On a telescopic pole, a hand screw pushes a nylon pad against the sliding tube. Eased, it brakes the tube; tight, it removes the wobble. Design the screw's metal part. Distances are from the pole's axis.

- Thread M8, in a steel nut that lies between 19 and 25.5 mm
- The pad's flat back is at 16.5 mm when it touches the tube; it must not be cut or dug into
- A nylon grip is moulded round the outer end. Its hub covers the first 5.5 mm of shank below whatever keys into the grip, and has room there for 12 mm across and 5 mm of depth
- With the pad tight, the hub must still be 2 mm short of the nut, so that it never takes the force
- Torque 2 N m, 3 N m at most
- 20,000 a year; damp cloths, no paint on the thread

The length follows from the stack. The hub must end at 25.5 + 2 = 27.5 mm, the head's underside lies 5.5 mm further out at 33 mm, and the pad is at 16.5 mm. That leaves 16.5 mm under the head.

The head is a hexagon, 10 mm across flats and 4.5 mm high. It measures 11.5 mm over its corners, fits the grip and can't turn in it.

At 2 N m an M8 screw pushes with about 2 / (0.2 x 0.008) = 1250 N. The end must pass through the nut, so its flat can be no wider than the thread's root, about 6.5 mm. A pointed end would dig in.

On a square end the thread would run out in a sharp edge that cuts the pad as it turns. The thread is 0.77 mm deep, so the end has a chamfer of 0.8 mm at 45 degrees, which takes that edge away and leaves a flat 6.4 mm wide, or 32 mm². The nylon then sees 1250 / 32 = 39 MPa, and 1875 / 32 = 59 MPa at 3 N m. Moist nylon that is free to spread yields at about 45 MPa. Here the rest of the 12 mm wide pad and the tube behind hold it in, and a flat end sinks in only at about twice that, so the pad holds at 3 N m too, though the end may leave a faint print.

This shape suits cold heading and thread rolling in C10C wire, with hardly any waste. Zinc plating of 5 µm, passivated, protects it and keeps the thread free: it adds 20 µm to the pitch diameter, and a 6g thread has 28 µm to spare.

The part in CadQuery (millimetres):

```python
"""Clamp stud. Its flat end presses the nylon pad on the sliding tube: eased, a brake; tight, it takes out the play.
z = 0 lies under the head, 33 mm from the pole's axis when the pad is tight; the shank runs to -z, towards that axis."""

import math

import cadquery as cq

outer_d = 38
boss_h = 6.5
clamp_pad_back = 16.5
short_hub = 12.5
clamp_spare = 2  # between the grip's hub and the nut
stud_d = 8
end_chamfer = 0.8  # just over the thread's depth, so that no sharp edge turns on the pad
stud_af, stud_head_h, stud_cover = 10, 4.5, 2.5  # the head inside the knob
index_reach = outer_d / 2 + boss_h + short_hub  # from the pole's axis to the grip's outer face, if its hub lay on the nut
clamp_reach = index_reach + clamp_spare
clamp_stud_l = clamp_reach - stud_cover - stud_head_h - clamp_pad_back  # from under the head

length = clamp_stud_l

head = cq.Workplane("XY").polygon(6, stud_af / math.cos(math.pi / 6)).extrude(stud_head_h)
stud = cq.Workplane("XY").circle(stud_d / 2).extrude(-length).faces("<Z").chamfer(end_chamfer).union(head)

result = stud
```
